Pumps leave our works with an open suction port, and dirt must stay out of it in the store and on the road. Please design the closure. The fitter takes it out by hand and throws it away before he screws in the pipe.

The port is a G2 pipe thread in an iron flange. Measured from the flange's outer face, the thread runs 21 mm deep, with an open passage behind it. It is Ø59.6 in its grooves and about Ø56.8 over its crests, with a chamfer at the mouth. The face round it is flat out to about Ø75; it is the end of a Ø77 boss that stands 7 mm out from the flange.

There is no water or pressure behind the closure, only handling and shaking. It must go in without tools and must not fall out or slip through into the pump. Quantity: 6,000 a year.

A shallow cup pushed into the thread does this without any turning. It is injection moulded in LDPE, which is soft enough to give way on the iron crests.

The cup is Ø56.6 at its mouth, so it just passes the crests. Eight ribs do the holding. At 1.4 mm depth they reach Ø57.4, about 0.3 mm a side more than the crests. They touch on only 8 × 1.2 = 10 mm of a 178 mm circumference, which keeps the push within a hand's strength. Below 8 mm the ribs run back into the wall, so the cap finds its way in.

A Ø64 brim lies on the flange's face. It covers the thread's mouth by 2.2 mm all round and stops the cap from going through.

With the round brim alone, the cap couldn't be taken out by hand: the brim lies flat on the face, 5 mm inside its edge, and gives the fingers nothing to pull. So the brim has a tab in its own plane, 15 mm wide and 1.2 mm thick, that reaches 47 mm from the cap's axis. That is 8.5 mm past the boss, so a fingertip gets under it and bends it up, and finger and thumb then pull the cap out.

Wall, floor, brim and tab are all 1.2 mm thick, so they cool evenly. The 13 mm deep cup tapers by 1° to leave the mould, which parts under the brim.

The model, in CadQuery:

```python
"""Inlet cap."""

import math
import cadquery as cq

INLET = dict(bore=50, rim=165, circle=125, raised=102, thick=18, plate=18, gap=4, boss=77, boss_h=7, thread=59.61, pipe_room=61, cap=64, cap_h=13)
PIPE_THREAD_H, CAP_WALL, CAP_GRIP = 1.4, 1.2, 0.3
TAB_W, TAB_REACH = 15, 47  # the pull tab reaches past the flange's boss; measured from the cap's axis


def outline(points, plane):
    """A closed sketch through (u, v) corners; a third number rounds that corner."""
    corners = [p[:2] for p in points]
    sketch = cq.Sketch().polygon(corners + corners[:1])
    for u, v, radius in (p for p in points if len(p) == 3):
        sketch = sketch.vertices(cq.selectors.NearestToPointSelector((u, v, 0))).fillet(radius).reset()
    return cq.Workplane(plane).placeSketch(sketch)


def slope(angle):
    return math.tan(math.radians(angle))


flange = INLET

major, deep, brim = flange["thread"] / 2, flange["cap_h"], flange["cap"] / 2
r, crest, taper = major - PIPE_THREAD_H - 0.1, major - PIPE_THREAD_H + CAP_GRIP, deep * slope(1)

rib = outline([(r - 0.5, 0), (major, 0), (major - 0.01, -CAP_GRIP), (crest, -PIPE_THREAD_H), (crest - taper, 5 - deep), (r - 0.5, 2.5 - deep)], "XZ").extrude(1, both=True)
rib = rib.intersect(outline([(-0.6, 0), (0.6, 0), (0.6 - taper, -deep), (taper - 0.6, -deep)], "YZ").extrude(brim, both=True))

cap = outline([(0, -deep), (r - taper, -deep, 2), (r, 0, 0.5), (brim, 0), (brim - 0.1, CAP_WALL, 0.7), (r - CAP_WALL, CAP_WALL, 1),
               (r - taper - CAP_WALL, CAP_WALL - deep, 0.8), (0, CAP_WALL - deep)], "XZ").revolve(360, (0, 0, 0), (0, 1, 0))
for k in range(8):
    cap = cap.union(rib.rotate((0, 0, 0), (0, 0, 1), 45 * k))

# The pull tab runs on from the brim in its own plane
tab = outline([(brim - 2, -TAB_W / 2), (TAB_REACH, -TAB_W / 2, 4), (TAB_REACH, TAB_W / 2, 4), (brim - 2, TAB_W / 2)], "XY").extrude(CAP_WALL)
cap = cap.union(tab)

result = cap
```
